A gate valve's wedge seals against two of these rings, so 40,000 are needed a year, from a maker without hardfacing plant. Measured along the pipe from the stem axis, each is pressed from a 25 mm wide chamber into an 18 mm bore, against a shoulder at 13 mm with a 22.5 mm recess in front; behind, the bore flares from 17.5 mm on to 19 mm across at 19 mm, so that the ring can be locked. The wedge, at 40 HRC, has a face that leans 5 degrees from the stem axis and crosses the pipe axis at 6 mm; it can press with 18 kN, in steam at up to 300 °C, and a 12.7 mm rod must pass through the ring.

Without hardfacing, the seat has to harden in itself. I turn the ring from 420 bar and induction harden only the face, to 48 HRC, so that it differs from the wedge and the tail stays soft enough to roll.

The bore is 13 mm and the sealing land runs out to 17 mm. That is 94 mm², so 18 kN gives about 190 MPa. The shank is 18.06 mm, an interference of 0.06 mm. A collar 22 mm across and 4 mm thick passes the wedge's push to the shoulder, with a 1 mm radius where the nose meets it.

The sloped face must stand the right way up, so the collar has two flats, 20 mm apart, cut in the same holding as the slope. The setting tool grips them. They fit it upside down as well, so the fitter must see that the ring's short side is on top before pressing it in. Once the ring is home, the last 1.5 mm of its tail is rolled out into the flare. Shank and face are ground.

The part in OpenSCAD (millimetres):

```openscad
// Seat ring.

$fn = 96;

length = 92;
run_d = 18; // bore that takes the seat rings
recess_x = 13;
port_d = 13;
seat_angle = 5;
seat_d = run_d + 0.06; // press fit
seat_end_x = 19;
seat_collar_d = 22;
seat_collar_t = 4;
seat_face_d = 17;
seat_root_r = 1;
seat_flats = 20; // the setting tool holds the collar by two flats, square to the slope
roll_x = 17.5;
roll = 0.5; // each ring's tail is rolled out into a cone in the body
wedge_t = 12;
rolled = true;

r = seat_d / 2;
front = recess_x - seat_collar_t;
straight = [[seat_end_x, port_d / 2], [seat_end_x, r - 0.4], [seat_end_x - 1, r]];
flared = [
    [roll_x, port_d / 2],
    [seat_end_x, port_d / 2 + 2 * roll],
    [seat_end_x, run_d / 2 + roll],
    [roll_x, r]
];

// half section: x along the bore, y outwards
module ring_profile() {
    polygon([
        [0, port_d / 2],
        each (rolled ? flared : straight),
        [recess_x + 1, r],
        [recess_x + 1, r - 0.3],
        [recess_x, r - 0.3],
        [recess_x, seat_collar_d / 2],
        [front, seat_collar_d / 2],
        for (a = [0 : -360 / $fn : -90])
            [front - seat_root_r + seat_root_r * cos(a),
             seat_face_d / 2 + seat_root_r + seat_root_r * sin(a)],
        [0, seat_face_d / 2]
    ]);
}

module ring() {
    intersection() {
        rotate([0, 90, 0])
            rotate_extrude()
                mirror([1, -1])
                    ring_profile();

        cube([length, seat_flats, length], center = true);

        // slope
        translate([wedge_t / 2, 0, 0])
            rotate([0, 90 + seat_angle, 0])
                linear_extrude(length)
                    square(length, center = true);
    }
}

ring();
```
